The left track of a stair-climbing wheelchair needs an outer cover that keeps fingers and clothing out of the belt's upper run and takes scuffs from walls, in sun and frost. In side view, x runs rearward from the front axle and z up from the tread line; depth is measured outward from the track's steel outer plate. M5 threads in that plate lie at (206,44), (393,51) and (818,97). 36 mm pivot housings stand out at (170,54) and (336,48), and a leg swings past each of them 11 mm from the plate. The belt's top run starts over the front idler at x 18, lies near z 97 and then climbs round (872,136) at 62 mm radius; it fills the space from the plate to the chair's side wall, 55 mm inward. The yearly need is 600.

Sun and scuffs on a large visible surface suit ASA, coloured through. I injection mould it with a 2.5 mm wall, as a shallow shell some 800 mm long, whose face stands 8 mm off the plate, 3 mm clear of the legs.

Along the top, a flange reaches 54 mm inward over the belt and stops 1 mm short of the side wall. It starts only at x 187, so this cover alone leaves the first 170 mm of the belt's upper run open to fingers and clothing. A flat tongue of 2.5 mm ASA reaching that far forward would bend down onto the cleats, 4 mm below it, under half a newton at its tip. So I ask the outer plate's designer for a separate guard of 2 mm steel: from x 15 to x 185 and 54 mm deep, with its underside at z 101, screwed to the plate by a foot that ends at x 174, 3 mm short of this cover. Its outer top edge needs an 8 mm bevel, to clear the front wheel's cable, which climbs the plate near x 142 and crosses over the belt. The chair must not run until that guard is on. Face, flange and holes all release in one direction, so the mould needs no slides. A bevelled edge, a raised panel at the tail and a recessed facet shape the face. The panel stands 10.5 mm off the plate, but it starts some 440 mm behind the rear pivot, and the leg's arm there reaches only 260 mm. The wheel carrier hung on that arm does swing over the panel, but 15 mm off the plate.

Screw heads sit in wells whose floors rest on the steel plate, so tightening doesn't bend the face. The end screws are 612 mm apart, and the plastic grows about 0.05 mm per kelvin more than steel over that length. Round holes of 6.5 mm for M5 screws at both ends would allow 1.5 mm in all, or about 30 K either way. That is too little: a dark cover fitted at 20 °C can reach 70 °C in full sun, and those 50 K take 2.5 mm. The opening for the rear housing is 37 to 38 mm across and so holds the cover to about 0.5 mm; the tail screw, 482 mm behind it, sees 2.0 mm of the growth, and the front screw 0.5 mm. So the tail hole is a slot 10 mm long, lengthwise, which allows 2.5 mm either way, with its well and boss 3.5 mm longer the same way. The front end is cut out round the other housing, 2 mm clear of it.

The model, in build123d:

```python
"""Left track cover. x and y here are x and z of the side view; z here is the depth, outward from the outer plate's face."""

import math
from functools import cache
from build123d import *

def polar(origin, radius, angle):
    return (origin[0] + radius * math.cos(math.radians(angle)), origin[1] + radius * math.sin(math.radians(angle)))


def heading(start, end):
    return math.degrees(math.atan2(end[1] - start[1], end[0] - start[0]))


class Frame:
    """Axes with their own origin and angle in the side view."""

    def __init__(self, origin, angle):
        self.origin, self.angle = origin, angle

    def __call__(self, along, up):
        return polar(polar(self.origin, along, self.angle), up, self.angle + 90)

    def local(self, point):
        return polar((0, 0), math.dist(self.origin, point), heading(self.origin, point) - self.angle)


SIDE_Y, SIDE_T = 166, 4
TRACK_GAP, OUTER_T = 50, 5
OUTER_Y = SIDE_Y + SIDE_T + TRACK_GAP
OUTER_FACE = OUTER_Y + OUTER_T
COVER_Y = 233
WALL = 2.5  # moulded covers
COVER_SCREWS = [(206, 44), (393, 51), (818, 97)]
COVER_HOLE_D = 6.5  # room for the long moulding to shrink and grow
COVER_SLOT = 3.5  # the tail hole, its well and its boss are so much longer than wide
ARM_PIVOT = (336, 48)
HOUSING_SPIGOT = 36


def outline(*corners):
    """A polygon; a corner (x, y, r) is rounded."""
    ends = []
    for before, corner, after in zip(corners[-1:] + corners[:-1], corners, corners[1:] + corners[:1]):
        turn = (heading(corner, after) - heading(before, corner) + 180) % 360 - 180
        setback = corner[2] * math.tan(math.radians(abs(turn) / 2)) if len(corner) > 2 else 0
        ends.append((polar(corner, setback, heading(corner, before)), polar(corner, setback, heading(corner, after)), heading(before, corner)))
    edges = []
    for (enter, leave, way), (following, _, _) in zip(ends, ends[1:] + ends[:1]):
        if math.dist(enter, leave) > 1e-6:
            edges.append(Edge.make_tangent_arc(enter, polar((0, 0), 1, way), leave))
        edges.append(Edge.make_line(leave, following))
    face = Face(Wire(edges))
    return face if face.normal_at().Z > 0 else -face


def rectangle(x0, x1, y0, y1, r=0):
    return outline((x0, y0, r), (x1, y0, r), (x1, y1, r), (x0, y1, r))


def laid_in(frame, face):
    return Pos(*frame.origin) * Rot(0, 0, frame.angle) * face


def slab(face, z0, z1, plane=Plane.XY):
    """The face drawn on a plane and extruded from z0 to z1 along its normal."""
    return Solid.extrude(plane.offset(z0) * face, plane.z_dir * (z1 - z0))


def peg(centre, z0, d0, z1, d1):
    """An upright cone: a boss or a cored hole with its draft."""
    return Solid.make_cone(d0 / 2, d1 / 2, z1 - z0, Plane(origin=(*centre, z0), x_dir=(1, 2, 0), z_dir=(0, 0, 1)))


def stepped(*levels):
    """A ruled loft through outlines at their heights: (z, face)."""
    return Solid.make_loft([(Pos(0, 0, z) * face).outer_wire() for z, face in levels], ruled=True)


def screw_peg(centre, z0, d0, z1, d1):
    """A peg at a cover screw; the tail one is drawn out lengthwise, for its slot."""
    if centre != COVER_SCREWS[-1]:
        return peg(centre, z0, d0, z1, d1)
    (x, y), more = centre, COVER_SLOT / 2
    return stepped(*[(z, rectangle(x - d / 2 - more, x + d / 2 + more, y - d / 2, y + d / 2, 0.49 * d)) for z, d in ((z0, d0), (z1, d1))])


def less(solid, tools):
    for tool in tools:
        solid = solid.cut(tool)
    return solid


def moulded(skin, room, keep, bosses=(), wells=(), windows=()):
    """A shell that is pulled along +Z: skin less room, trimmed to keep. Bosses stand in the room, wells are sunk from outside, windows go through."""
    with BuildPart() as piece:
        add(skin & keep)
        add(less(room, bosses), mode=Mode.SUBTRACT)
        for cut in (*wells, *windows):
            add(cut, mode=Mode.SUBTRACT)
    return piece.part


def above(z):
    return slab(rectangle(-2000, 2000, -2000, 2000), z, 2000)


def inset(corners, amounts):
    """An anticlockwise polygon with each side moved in by its own amount."""
    out = []
    for k, corner in enumerate(corners):
        before, after = corners[k - 1], corners[(k + 1) % len(corners)]
        a, b, turn = amounts[k - 1], amounts[k], math.radians(heading(corner, after) - heading(before, corner))
        point = Frame(corner, heading(before, corner))((a * math.cos(turn) - b) / math.sin(turn), a)
        out.append((*point, max(corner[2] - math.copysign(min(a, b), math.sin(turn)), 0.5)))
    return out


TRACK_COVER = [(133, 17, 4), (757, 17, 30), (934, 119, 46), (893, 198, 12), (872, 207, 10), (838, 199, 30), (774, 137, 8), (731, 140, 14), (706, 116, 8),
               (553, 114, 300), (182, 103, 5), (176, 74, 5), (190, 65, 8), (190, 43, 8), (178, 34, 8), (138, 34, 4)]
TRACK_COVER_BEVEL = [2, 2, 2, 3, 5, 6, 4, 4, 6, 6, 2, 2, 2, 2, 2, 2]


def track_cover_body(wall):
    """z = 0 is the outer plate's face; the top flange reaches in over the belt."""
    face, reach, count = COVER_Y - OUTER_FACE, OUTER_FACE - SIDE_Y - SIDE_T + 3, len(TRACK_COVER)
    levels = [(-reach, [wall - 1] * count), (3 - wall / 2, [wall] * count), (face - wall, [b + wall * 0.7 for b in TRACK_COVER_BEVEL])]
    shell = stepped(*[(z, outline(*inset(TRACK_COVER, amounts))) for z, amounts in levels])
    half, tip = 26 - wall / 2, 106 - wall / 2
    boss = laid_in(Frame((812, 93), 32), outline((-half, -half, 22), (tip, -half, 14), (tip, half, 14), (-half, half, 22)))
    facet = stepped((face - wall - 4, rectangle(272 - wall, 345 + wall, 105, 130)), (face - wall + 1, rectangle(258 - wall, 359 + wall, 79, 130)))
    return shell.fuse(Solid.extrude_taper(Pos(0, 0, face - wall - 1) * boss, (0, 0, 3.5), 40)).cut(facet).clean()


@cache
def left_track_cover_form():
    flange = slab(outline((187, 96), (760, 96), (878, 190), (878, 230), (187, 230)), SIDE_Y + SIDE_T + 1 - OUTER_FACE, 1)
    return dict(skin=track_cover_body(0), room=track_cover_body(WALL), keep=above(0).fuse(flange).clean(),
                bosses=[screw_peg(p, 0, 16, 14, 18) for p in COVER_SCREWS], wells=[screw_peg(p, WALL, 11, 14, 13) for p in COVER_SCREWS],
                windows=[screw_peg(p, -1, COVER_HOLE_D + 0.2, WALL + 0.5, COVER_HOLE_D) for p in COVER_SCREWS] + [peg(ARM_PIVOT, -1, HOUSING_SPIGOT + 2, 14, HOUSING_SPIGOT + 1)])


result = moulded(**left_track_cover_form())
```
